- A toothed bar along which a cutting gantry drives itself. One kind must serve both horizontal axes.
- Pinion: module 1.5, 24 teeth, pressure angle 20°, face 20 mm, starting 2 mm above the rack's seat.
- Pinion travel, buffer to buffer: 6,810 mm on the long axis and 2,360 mm on the cross axis. Lengths must join in pitch.
- Force at a tooth: 1,270 N along the rack at the peak, and 462 N pushing the teeth apart.
- Seat: flat steel with M6 threads every 200 mm, 10.2 mm behind the pitch line, in rows of twelve: one row on the cross axis and three on the long axis, with 250.4 mm from the last thread of a row to the first of the next.
- Room: a wheel runs 25 mm behind the seat's toothed edge, and the drive passes 25 mm above the seat, over the screw heads too.
- Grit and sparks; oiled.
- 160 a year.

One length has to cover the cross axis alone and divide the long axis well. With 520 teeth at 4.712 mm it is 2,450 mm long: one covers 2,360 and three cover 6,810.

A 20 mm square C45 bar fits the room and leaves 18 mm of tooth in mesh. Bending at the tooth root is about 1,270 / (18 × 1.5 × 0.48) = 98 MPa, so strength is no problem. C45 can be induction hardened if grit wears the teeth.

Each end falls in the middle of a tooth gap and is cut 0.4 mm short. Two lengths can then be set in pitch without touching, using the play of M6 screws in 6.6 mm holes. Twelve screws go in from above, 10.2 mm behind the pitch line. Their low heads stay under the passing drive.

CAD program (FreeCAD, mm):

```python
"""Rack."""

import math
import FreeCAD as App
import Part
from FreeCAD import Vector


def row(count, pitch, middle=0):
    return [middle + (k - (count - 1) / 2) * pitch for k in range(count)]


CLEAR = {3: 3.4, 4: 4.5, 5: 5.5, 6: 6.6, 8: 9, 10: 11, 12: 13.5}
GEAR_MODULE = 1.5
PRESSURE_ANGLE = 20
RACK_TEETH = 520
TOOTH_PITCH = math.pi * GEAR_MODULE
RACK, RACK_L = 20, RACK_TEETH * TOOTH_PITCH
RACK_SCREWS, RACK_SCREW_IN = row(12, 200), 10.2  # behind the pitch line
RACK_SHORT = 0.4  # at each end: a joint is set in pitch by the play of the screws


def make_rack():
    """Along x, with its pitch line on y = 0; it ends in a gap, so that lengths join in pitch."""
    tip, root, slope = GEAR_MODULE, -1.25 * GEAR_MODULE, math.tan(math.radians(PRESSURE_ANGLE))
    flank = [(TOOTH_PITCH / 4 - y * slope, y) for y in (root, tip)]
    tooth = [(-x, y) for x, y in flank] + flank[::-1]
    teeth = [(middle + x, y) for middle in row(RACK_TEETH, TOOTH_PITCH) for x, y in tooth]
    end = RACK_L / 2 - RACK_SHORT
    back = [(end, root), (end, tip - RACK), (-end, tip - RACK), (-end, root)]
    points = [Vector(x, y, 0) for x, y in teeth + back]
    outline = Part.makePolygon(points + points[:1])
    piece = Part.Face(outline).extrude(Vector(0, 0, RACK))
    holes = [Part.makeCylinder(CLEAR[6] / 2, RACK, Vector(x, -RACK_SCREW_IN, 0)) for x in RACK_SCREWS]
    return piece.cut(holes)


result = make_rack()
Part.show(result)
```
